A tractor pulls a form's left edge by a small belt with pins. You are designing the half of its case on the side of the form's middle. Datum: midway between the two shafts, in the belt's centre plane; x toward the form's edge, y toward the printer.

- y -19.05: a round 6 mm guide shaft. The tractor slides along it by hand, and an idler wheel, bore 9.2 and 5 wide, turns about it.
- y 19.05: a turning 6 mm square shaft in a sprocket, 5 wide, with 11.2 mm journals 3 long on each side.
- Belt: 5 wide; its inner lugs reach to 6.4 mm from the shafts' plane on the top run.
- Form: passes at z 9.
- Other half: its rim starts at x 2.7; a screw post, 5.6 mm in diameter, meets yours at x -0.7, y 0, z 0.

Up to 17 N on the belt. 3,000 a year.

This half guides the tractor, carries the idler and bears one end of the sprocket. Glass-filled PA6 is stiff enough to do all three in one moulding: an open tray, 72 long, with a 1.8 mm floor and a 1.5 mm rim.

The idler's axle is a hollow stub, 9 mm outside, with the guide shaft running through it. It is 5.4 long for a 5 mm wheel. The bore is 6.32 at its mouths and narrows slightly toward the middle, so it guides the shaft over 15.7 mm and still leaves both mould cores.

The sprocket's journal runs in an 11.5 mm seat. Behind it a 9.4 mm hole clears the square shaft, whose corners sweep 8.5.

A shoe with its top at z 6 lies just under the belt's lugs and stops the top run from sagging. The plate's top edge is at 8.7, just below the form. The screw's head is sunk in a deep well, so a short screw reaches the other half's post.

CAD program (CadQuery, mm):

```python
"""Left tractor inner plate. It is drawn with x toward the form's edge and mirrored at the end, so in the finished solid that edge lies toward -x."""

import math
import cadquery as cq

DRAFT = 0.6
RIB_ROOT = 0.6  # radius at the root of ribs and bosses
M3_CLEAR = 3.4
PIN_PITCH, BELT_PINS, SPROCKET_PINS = 12.7, 10, 4  # continuous forms: holes of 4 at 1/2 inch; four pockets go on the square in step, whichever way round
WHEELS = (BELT_PINS - SPROCKET_PINS) * PIN_PITCH / 4
GUIDE_D = 6
TRACTOR_L = 72
TRACTOR_TOP = 8.7
INNER_LOW = -15
INNER_X = -12
BELT_GAP = 2.7
TRACTOR_WALL = 1.8
INNER_COLLAR_X = -13
BELT_RECESS = (9.4, -8, 1)
WHEEL_JOURNAL = 11.2
STUB_D = 9

rim, floor = -BELT_GAP, INNER_X + TRACTOR_WALL


def at_x(x, y=0, z=0):
    """Workplane with y to the right and z up; it faces +x."""
    return cq.Workplane("YZ", origin=(x, y, z))


def disc(x, y, d, depth, draft=0):
    return at_x(x, y).circle(d / 2).extrude(depth, taper=draft)


def outline(inset=0):
    """The plate's outline, moved inward; radii follow."""
    return (
        cq.Sketch()
        .rect(TRACTOR_L - 2 * inset, TRACTOR_TOP - INNER_LOW - 2 * inset)
        .vertices("<Y")
        .fillet(6 - inset)
        .reset()
        .vertices(">Y")
        .fillet(4 - inset)
        .reset()
    )


def boss(y, d, height):
    """A round boss on the plate's floor, narrowing by the draft, with a rounded root."""
    lean = math.radians(DRAFT)
    foot = d / 2 + RIB_ROOT * (1 - math.sin(lean)) / math.cos(lean)
    return (
        cq.Workplane("XY", origin=(floor, y, 0))
        .moveTo(0, 0)
        .lineTo(height, 0)
        .lineTo(height, d / 2 - height * math.tan(lean))
        .lineTo(RIB_ROOT * (1 - math.sin(lean)), foot - RIB_ROOT * math.cos(lean))
        .tangentArcPoint((0, foot), relative=False)
        .close()
        .revolve(360, (0, 0, 0), (1, 0, 0))
    )


# a side plate, open toward the belt
middle = (TRACTOR_TOP + INNER_LOW) / 2
plate = at_x(rim, 0, middle).placeSketch(outline()).extrude(INNER_X - rim, taper=DRAFT)
plate = plate.cut(
    at_x(rim, 0, middle)
    .placeSketch(outline(1.5))
    .extrude(floor - rim, taper=DRAFT)
    .faces("<X")
    .edges()
    .fillet(0.8)
)

# the rims give way to the belt at the tractor's outer end
wide, low, high = BELT_RECESS
plate = plate.cut(
    cq.Workplane("XZ", origin=(0, -TRACTOR_L / 2 - 1, (low + high) / 2))
    .slot2D(high - low + wide, wide, 90)
    .extrude(-3.5)
)

# the sprocket's bearing
plate = (
    plate.union(boss(WHEELS, WHEEL_JOURNAL + 4.4, rim - floor))
    .cut(
        disc(rim, WHEELS, WHEEL_JOURNAL + 0.3, floor - rim, DRAFT)
        .faces("<X")
        .edges()
        .fillet(RIB_ROOT)
    )
    .cut(disc(floor, WHEELS, 9.4, INNER_X - floor))
)

# collars round the shafts
plate = plate.union(disc(INNER_X, -WHEELS, STUB_D + 2, INNER_COLLAR_X - INNER_X)).union(
    at_x(INNER_X, WHEELS).circle(13 / 2).circle(9.4 / 2).extrude(INNER_COLLAR_X - INNER_X)
)

plate = plate.union(boss(-WHEELS, STUB_D + 2, rim - floor))
plate = plate.union(disc(rim, -WHEELS, STUB_D, 2 * BELT_GAP, DRAFT))  # the idler's axle
for end in (INNER_COLLAR_X, BELT_GAP):  # slides on the guide shaft
    plate = plate.cut(disc(end, -WHEELS, GUIDE_D + 0.32, (INNER_X + BELT_GAP) / 2 - end, 0.55))

# shoe under the belt
plate = plate.union(
    at_x(floor, 0, (4.3 + 6) / 2).rect(16, 6 - 4.3).extrude(BELT_GAP - 0.2 - floor, taper=DRAFT)
)

plate = (
    plate.union(boss(0, 9.6, -0.7 - floor))
    .cut(disc(INNER_X, 0, 6.6, rim - INNER_X, DRAFT))
    .cut(disc(rim, 0, M3_CLEAR, BELT_GAP))
)

result = plate.mirror("YZ")
```
